One turn of the crank moves our rotary table's platter 4°. Design the dial that shows the minutes within that turn; rotation must be read to 15 seconds of arc. The operator sets it to zero at any crank position and then locks it.

Take the face of the fixed vernier collar as zero. The collar is 102 mm across, and its lines are 2.75° apart, each worth 11/6 of a minute. The dial turns on a carrier with a 71.96 mm seat, from 0.5 to 15.6 mm. There the carrier's 100 mm flange begins. The seat is plain steel with an 8 mm wall.

The only load is the hand that sets it. Lines must stay legible through years of coolant, chips and wiping. Quantity is 600 a year.

Four degrees are 240 minutes, so the dial has 240 lines, 1.5° apart. On a 102 mm rim, flush with the collar, that is 1.34 mm from line to line, easy to see. Reading 15 seconds without the vernier would take 960 lines only 0.33 mm apart.

The lines start at the edge beside the collar, with a gap of 0.2 mm, so both scales meet almost without a step. They are 3 mm long, every fifth one 4.5 mm, and cut as 0.15 mm vees that wiping does not remove.

The ring is 15.3 mm wide with a 72 mm bore, which gives 0.04 mm of play on the carrier. Its 15 mm wall takes an M5 set screw 12 mm long, sunk 3 mm below the rim. The screw hole begins 1.5 mm beyond the longest lines.

Without figures the 48 long lines all look alike, and neither the zero nor the minutes can be told from them. So every tenth line carries its minute, 0 to 230, in block figures 3 mm high that start 0.5 mm beyond the long lines. They are cut 0.3 mm wide and 0.15 mm deep, stand upright for the operator at the crank, and count up as it turns clockwise. The zero is the long line 7.5° from the screw hole. That puts the hole midway between 0 and 230, almost 1 mm clear of the wider figure.

It is turned from free-cutting steel, engraved, and satin chromed against rust and glare.

CAD program (FreeCAD, mm):

```python
"""Minute dial. z runs along the crank's axis, away from the collar; the collar's face is at z = 140.5, not 0."""

from math import radians, tan

import FreeCAD as App
import Part
from FreeCAD import Vector

EDGE = 0.5
LINE_W, LINE_ANGLE, TICK_SHORT, TICK_LONG = 0.15, 60, 3, 4.5  # engraved ticks
DIAL_D = 102
DIAL_EDGE = 0.2
COLLAR_END = 140.5
DIAL_END = 156
DIAL_BORE = 72
DIAL_GAP = 0.2
DIAL_TICKS = 240
FIGURE_W, FIGURE_H, FIGURE_LINE, FIGURE_DEPTH = 1.8, 3, 0.3, 0.15  # engraved digits
FIGURE_GAP = 0.5  # from the long lines
FIGURE_PITCH = 2.6  # degrees from digit to digit
FIGURE_ZERO = 277.5  # a long line; the screw hole, at 270, is midway between 230 and 0
DIGITS = {  # the cutter's path: (across, down) on a grid 1 wide and 2 high
    "0": [(0, 0), (1, 0), (1, 2), (0, 2), (0, 0)],
    "1": [(0.5, 0), (0.5, 2)],
    "2": [(0, 0), (1, 0), (1, 1), (0, 1), (0, 2), (1, 2)],
    "3": [(0, 0), (1, 0), (1, 1), (0, 1), (1, 1), (1, 2), (0, 2)],
    "4": [(0, 0), (0, 1), (1, 1), (1, 0), (1, 2)],
    "5": [(1, 0), (0, 0), (0, 1), (1, 1), (1, 2), (0, 2)],
    "6": [(1, 0), (0, 0), (0, 2), (1, 2), (1, 1), (0, 1)],
    "7": [(0, 0), (1, 0), (1, 2)],
    "8": [(0, 1), (0, 0), (1, 0), (1, 2), (0, 2), (0, 1), (1, 1)],
    "9": [(1, 1), (0, 1), (0, 0), (1, 0), (1, 2), (0, 2)],
}
LINE_DEPTH = LINE_W / 2 / tan(radians(LINE_ANGLE / 2))


def section(outside, inside):
    """The half section between two outlines (r, z), ready to revolve."""
    points = [Vector(r, 0, z) for r, z in outside + inside[::-1]]
    return Part.Face(Part.makePolygon(points + points[:1]))


def rim_ticks(d, z, marks):
    """Vee lines that run from the edge at z along a rim; marks are (angle, length)."""
    points = [
        Vector(d / 2 - LINE_DEPTH, 0, z),
        Vector(d / 2 + LINE_DEPTH, -LINE_W, z),
        Vector(d / 2 + LINE_DEPTH, LINE_W, z),
    ]
    vee = Part.Face(Part.makePolygon(points + points[:1]))
    return Part.makeCompound([
        vee.extrude(Vector(0, 0, length)).rotated(Vector(0, 0, 0), Vector(0, 0, 1), a)
        for a, length in marks
    ])


def digit_cutter(d, z, path):
    """Cuts one digit into the rim at +x, with its top at z, towards the collar."""
    across, down = FIGURE_W - FIGURE_LINE, (FIGURE_H - FIGURE_LINE) / 2
    strokes = [
        Part.makeBox(
            2 * FIGURE_DEPTH,
            abs(a[0] - b[0]) * across + FIGURE_LINE,
            abs(a[1] - b[1]) * down + FIGURE_LINE,
            Vector(d / 2 - FIGURE_DEPTH, (0.5 - max(a[0], b[0])) * across - FIGURE_LINE / 2, z + min(a[1], b[1]) * down),
        )
        for a, b in zip(path, path[1:])
    ]
    cutter = strokes[0]
    for stroke in strokes[1:]:
        cutter = cutter.fuse(stroke)
    return cutter.removeSplitter()


def rim_figures(d, z, figures):
    """Numbers along a rim, upright for a reader at the crank; figures are (angle, number)."""
    cutters = {name: digit_cutter(d, z, path) for name, path in DIGITS.items()}
    return Part.makeCompound([
        cutters[name].rotated(Vector(0, 0, 0), Vector(0, 0, 1), a - (k - (len(str(number)) - 1) / 2) * FIGURE_PITCH)
        for a, number in figures
        for k, name in enumerate(str(number))
    ])


DIAL_START = COLLAR_END + DIAL_GAP
DIAL = [
    (DIAL_D / 2 - DIAL_EDGE, DIAL_START),
    (DIAL_D / 2, DIAL_START + DIAL_EDGE),
    (DIAL_D / 2, DIAL_END - DIAL_EDGE),
    (DIAL_D / 2 - DIAL_EDGE, DIAL_END),
]
DIAL_INSIDE = [
    (DIAL_BORE / 2 + EDGE, DIAL_START),
    (DIAL_BORE / 2, DIAL_START + EDGE),
    (DIAL_BORE / 2, DIAL_END - EDGE),
    (DIAL_BORE / 2 + EDGE, DIAL_END),
]
DIAL_MARKS = [(k * 360 / DIAL_TICKS, TICK_SHORT if k % 5 else TICK_LONG) for k in range(DIAL_TICKS)]
DIAL_FIGURES = [(FIGURE_ZERO + k * 360 / DIAL_TICKS, k) for k in range(0, DIAL_TICKS, 10)]
DIAL_SCREW = Vector(0, -DIAL_D / 2 - 1, DIAL_START + 8.5)

dial = section(DIAL, DIAL_INSIDE).revolve(Vector(0, 0, 0), Vector(0, 0, 1), 360)
dial = dial.cut(Part.makeCylinder(5 / 2, (DIAL_D - DIAL_BORE) / 2 + 2, DIAL_SCREW, Vector(0, 1, 0)))
dial = dial.cut(rim_ticks(DIAL_D, DIAL_START, DIAL_MARKS))
dial = dial.cut(rim_figures(DIAL_D, DIAL_START + TICK_LONG + FIGURE_GAP, DIAL_FIGURES))

result = dial
Part.show(result)
```
